A line scanner needs a foot by which it slides into the clamp of a drone's camera mount. Dimensions are from the scanner's centre. Its underside has 1/4-20 threads, 10 mm deep, at 40 mm fore and aft, and a 4.1 mm pin hole, 5 mm deep, at 22 mm forward; the window begins at 73 mm forward. The clamp is 36 mm long and made for the common 38 mm camera dovetail with 45 degree flanks. Its jaws rise up to 7 mm above the face that the foot slides on. Shorter payloads must be able to slide at least 20 mm each way for balance, yet a slack clamp must not let any payload slip out. If the scanner itself slides back by 10 mm, it strikes the mount's yoke as it tilts. A hard landing presses with 600 N. Sixty are needed a year.

At 8 mm thick, the plate holds the scanner 1 mm above the clamp's jaws. It is milled from 6061 flat bar, 120 mm long, and so ends 13 mm before the window. The flanks slope at 45 degrees from the 38 mm foot to a 30 mm neck; their sharp lower edges are cut back by 0.5 mm. Over the last 15 mm each side narrows by 2 mm, and the lower end edges are bevelled, so the plate finds the clamp and wedges the slack jaw open.

The two camera screws sit in counterbores 12 mm wide and 4 mm deep, which keep their heads off the sliding face. A 4 mm hole takes a pin that fixes the scanner's direction.

Six M3 holes, at 25, 35 and 45 mm fore and aft, take two stop screws. In the inner holes they leave 4 mm of slide each way, which keeps the scanner off the yoke; in the outer ones, for shorter payloads only, 24 mm.

CAD program (CadQuery, mm):

```python
"""Dovetail plate."""

import cadquery as cq

CLEAR = {2.5: 2.9, 3: 3.4, 4: 4.5, 5: 5.5, 6.35: 6.8}
DOWEL_D = 4
DOVETAIL = (38, 120, 8)
DOVETAIL_H = 4
DOVE_TAPER, DOVE_BEVEL = (2, 15), 1.5  # the plate's ends find the clamp and wedge its slack jaw open
DOVE_LAND = 0.5
SENSOR_SCREWS = [(0, 40), (0, -40)]
SENSOR_PIN_Y = 22
SENSOR_COUNTERBORE = (12, 4)
STOP_SCREWS = [(9, 25), (9, -25)]  # their heads keep a slack plate in the clamp, and the scanner off the yoke
STOP_HOLES = [(x, y + step * y / abs(y)) for x, y in STOP_SCREWS for step in (0, 10, 20)]  # shorter payloads slide 24 each way

DOVE_FOOT = DOVETAIL[0] / 2
DOVE_END = [(DOVE_FOOT, DOVETAIL[1] / 2 - DOVE_TAPER[1]), (DOVE_FOOT - DOVE_TAPER[0], DOVETAIL[1] / 2)]
DOVE_EDGE = [(x, -y) for x, y in DOVE_END[::-1]] + DOVE_END

width, length, height = DOVETAIL


def section(foot, y):
    """The dovetail's outline across the plate at y."""
    flank = [(foot - DOVE_LAND, 0), (foot - DOVE_LAND, DOVE_LAND), (foot - DOVETAIL_H, DOVETAIL_H), (foot - DOVETAIL_H, height)]
    outline = flank + [(-x, z) for x, z in flank[::-1]]
    return cq.Workplane("XZ", origin=(0, y, 0)).polyline(outline).close().val()


bevels = (
    cq.Workplane("YZ")
    .pushPoints([(-length / 2, 0), (length / 2, 0)])
    .polygon(4, 2 * DOVE_BEVEL)
    .extrude(width / 2, both=True)
)

plate = cq.Workplane(obj=cq.Solid.makeLoft([section(foot, y) for foot, y in DOVE_EDGE], True))
plate = (
    plate.cut(bevels)
    .pushPoints(SENSOR_SCREWS)
    .circle(CLEAR[6.35] / 2)
    .cutBlind(height)
    .pushPoints(SENSOR_SCREWS)
    .circle(SENSOR_COUNTERBORE[0] / 2)
    .cutBlind(SENSOR_COUNTERBORE[1])
    .pushPoints([(0, SENSOR_PIN_Y)])
    .circle(DOWEL_D / 2)
    .cutBlind(height)
    .pushPoints(STOP_HOLES)
    .circle(3 / 2)
    .cutBlind(height)
)

result = plate
```
